A spraying drone's battery drops in from above between two frame rails. This part holds one side of it; the same part, turned round, holds the other. 40,000 a year.

Datum: x outward from the aircraft's middle, y from the battery's middle along the rail, z from the ground.
- Battery: 281 mm wide, 160 mm long, underside at z = 412, lower edges chamfered by 3 mm, 14.7 kg.
- Its spring catch is 28 mm wide, reaches x = 143.5, and locks under an edge at z = 584.
- Rail: inner face at x = 170, from z = 477 to 537, with M6 bolts through it at y = ±55, z = 523.
- Between battery and rail run a 15 mm loom (x = 158, z = 505) and a 12 mm hose (x = 158, z = 489). A clip 12 mm wide holds both to the rail, 74 mm ahead of the battery's middle; its underside is at z = 482.
- Load: 270 N downward at full lift.
- The pack is changed many times a day, often in a hurry, in wet and dust.

The pack needs a floor, a back and two sides, so the guide is a shallow tray open at the top. Glass-filled nylon suits the sliding and knocks, and one moulding does it all. The back is 3 mm thick and the rim reaches 22 mm under and round the pack, with 0.5 mm of play at each end. The rim's top 12 mm flares by 1.5 mm to lead the pack in along the rail; across the rails the pack's own chamfer does so.

The load hangs about 40 mm inside the rail: 270 × 0.04 = 11 N m. Two bosses at the bolts pull, and a ledge near the rail's lower edge pushes, some 43 mm below, with about 250 N. The ledge passes under the hose and the bosses over the loom, so both run through freely. The ledge also passes under their clip, with only 0.3 mm to spare, so the guide is pressed down on its bolts while they are tightened. Two ribs stiffen the back below the ledge. The bolt heads sink into the bosses, clear of the pack. A 36 by 14 mm window takes the catch.

The part in CadQuery (millimetres):

```python
"""Battery guide."""

import math
import cadquery as cq

SIDES = (1, -1)
DRAFT = 1

FRAME_Z = 507  # middle of the side rails
RAIL_X = 185
RAIL_W = 30
RAIL_H = 60
RAIL_BOTTOM = FRAME_Z - RAIL_H / 2
RAIL_IN = RAIL_X - RAIL_W / 2
BATTERY_L = 160
BATTERY_Z = 412
GUIDE_X, GUIDE_WALL, GUIDE_TOP, GUIDE_BOLT_Y, GUIDE_BOLT_Z, GUIDE_SEAT = 141, 3, 600, 55, 523, 6
CATCH_Z = 584

half, back = BATTERY_L / 2 + 0.5, GUIDE_X + GUIDE_WALL
w, foot = half + GUIDE_WALL, BATTERY_Z - 4


def across(x):
    """A workplane across the guide at x, with y and z as its axes."""
    return cq.Workplane("YZ", origin=(x, 0, 0))


def outside(x, grow=0):
    """The outer sides and foot of the guide, offset outward by grow."""
    return (
        across(x)
        .moveTo(-w - grow, GUIDE_TOP + grow)
        .lineTo(-w - grow, foot + 5)
        .tangentArcPoint((-w + 5, foot - grow), relative=False)
        .lineTo(w - 5, foot - grow)
        .tangentArcPoint((w + grow, foot + 5), relative=False)
        .lineTo(w + grow, GUIDE_TOP + grow)
    )


def rim(x, grow=0):
    """The rim around the battery, flared at the top, offset outward by grow."""
    flare = math.atan2(1.5, 12)
    mouth = half + 1.5 - grow * (1 - math.sin(flare)) / math.cos(flare)
    bend = GUIDE_TOP - 12 + grow * math.tan(flare / 2)
    return (
        outside(x, grow)
        .lineTo(mouth, GUIDE_TOP + grow)
        .lineTo(half - grow, bend)
        .lineTo(half - grow, BATTERY_Z + 1.5)
        .tangentArcPoint((half - 1.5, BATTERY_Z + grow), relative=False)
        .lineTo(-half + 1.5, BATTERY_Z + grow)
        .tangentArcPoint((-half + grow, BATTERY_Z + 1.5), relative=False)
        .lineTo(-half + grow, bend)
        .lineTo(-mouth, GUIDE_TOP + grow)
        .close()
        .val()
    )


guide = outside(GUIDE_X).close().extrude(GUIDE_WALL, taper=DRAFT)
guide = guide.union(
    cq.Workplane(obj=cq.Solid.makeLoft([rim(GUIDE_X), rim(GUIDE_X - 22, -22 * math.tan(math.radians(0.6)))], True))
)

# bears on the rail
guide = guide.union(
    across(back - 1)
    .center(0, RAIL_BOTTOM + 3.2)
    .rect(2 * (half - 6), 3.2)
    .extrude(RAIL_IN - back + 1, taper=0.6)
)

rib_h = RAIL_BOTTOM + 3 - BATTERY_Z
bolts = [(s * GUIDE_BOLT_Y, GUIDE_BOLT_Z) for s in SIDES]
guide = (
    guide.union(
        across(back - 1)
        .pushPoints([(s * GUIDE_BOLT_Y, BATTERY_Z + rib_h / 2) for s in SIDES])
        .rect(2.4, rib_h)
        .extrude(17, taper=0.6)
    )
    .union(across(back - 1).pushPoints(bolts).circle(18 / 2).extrude(RAIL_IN - back + 1, taper=DRAFT))
    .cut(across(GUIDE_X).pushPoints(bolts).circle(12.4 / 2).extrude(RAIL_IN - GUIDE_X - GUIDE_SEAT, taper=DRAFT))
    .cut(across(RAIL_IN - GUIDE_SEAT).pushPoints(bolts).circle(6.7 / 2).extrude(GUIDE_SEAT, taper=DRAFT))
)

# the battery's catch drops in here
catch = cq.Sketch().rect(36, 14).vertices().fillet(2).reset()
guide = guide.cut(
    cq.Workplane("YZ", origin=(GUIDE_X, 0, CATCH_Z - 7)).placeSketch(catch).extrude(GUIDE_WALL, taper=DRAFT)
)

result = guide
```
